Each driven wheel of a 300 kg robot has a welded bracket that bolts up under the chassis. This is the bracket's top plate. Origin: x from the axle's plane, y outward from the robot's centreline.
- Chassis above: a rail at y 230 to 270 and a cross tube at x ±20 inboard of it, undersides level. M10 × 50 bolts come down through 40 mm of tube at (−60, 250), (60, 250) and (0, 200); nothing may be needed below to hold them.
- Welded below: two bearing plates 140 mm wide, at y 222 to 232 and 268 to 278, and a reducer plate 120 mm wide, at y 101 to 111
- Tyre load: 1.5 kN up and 0.75 kN sideways, at y 330, 305 mm below the chassis
- Two per robot, 80 a year; road spray

The bolts are reached only from above, so the plate itself must be the nut. Ten millimetres of S235 gives each M10 one diameter of thread and brings the 50 mm bolt's end flush with the underside.

With the side force outward, the moment about the rail's outer edge is 1.5 × 60 + 0.75 × 305 = 319 N m. The inner bolt, 70 mm away, alone would pull 4.6 kN. The nearest bearing plate is 22 mm from it, so the plate bends there with about 100 N m. Spreading at 45° from the 10 mm hole, the pull reaches only 10 + 2 × 22 = 54 mm of the plate's width, which makes about 110 MPa against a yield of 235 MPa.

The outline is 160 × 192 mm with 8 mm corners. It stands 10 mm past the bearing plates front and rear, 8 mm past the outer one, and 7 mm past the reducer plate, which leaves room for fillet welds.

It is laser cut, then drilled and tapped. The holes are symmetrical about the axle, so one piece serves both sides. The threads are masked for powder coating.

The model, in FreeCAD:

```python
"""Drive top."""

import FreeCAD as App
import Part
from FreeCAD import Vector

RAIL_W = 40
RAIL_Y = 250
RAIL_OUT = RAIL_Y + RAIL_W / 2
PLATE_T = 8  # from the rail's outer side to the outer bearing plate's outer face
PAD_T = 10  # plates that take the main bolts
CHEEK_OUT = RAIL_OUT + PLATE_T
DRIVE_TOP_W = 160
DRIVE_BOLTS = ((-60, RAIL_Y), (60, RAIL_Y), (0, 200))
REDUCER_Y = 102

ends = (REDUCER_Y - 8, CHEEK_OUT + 8)
top = Part.makeBox(DRIVE_TOP_W, ends[1] - ends[0], PAD_T, Vector(-DRIVE_TOP_W / 2, ends[0], 0))
top = top.makeFillet(8, [e for e in top.Edges if e.BoundBox.ZLength > PAD_T / 2])
top = top.cut([Part.makeCylinder(10 / 2, PAD_T, Vector(*at, 0)) for at in DRIVE_BOLTS])

result = top
Part.show(result)
```
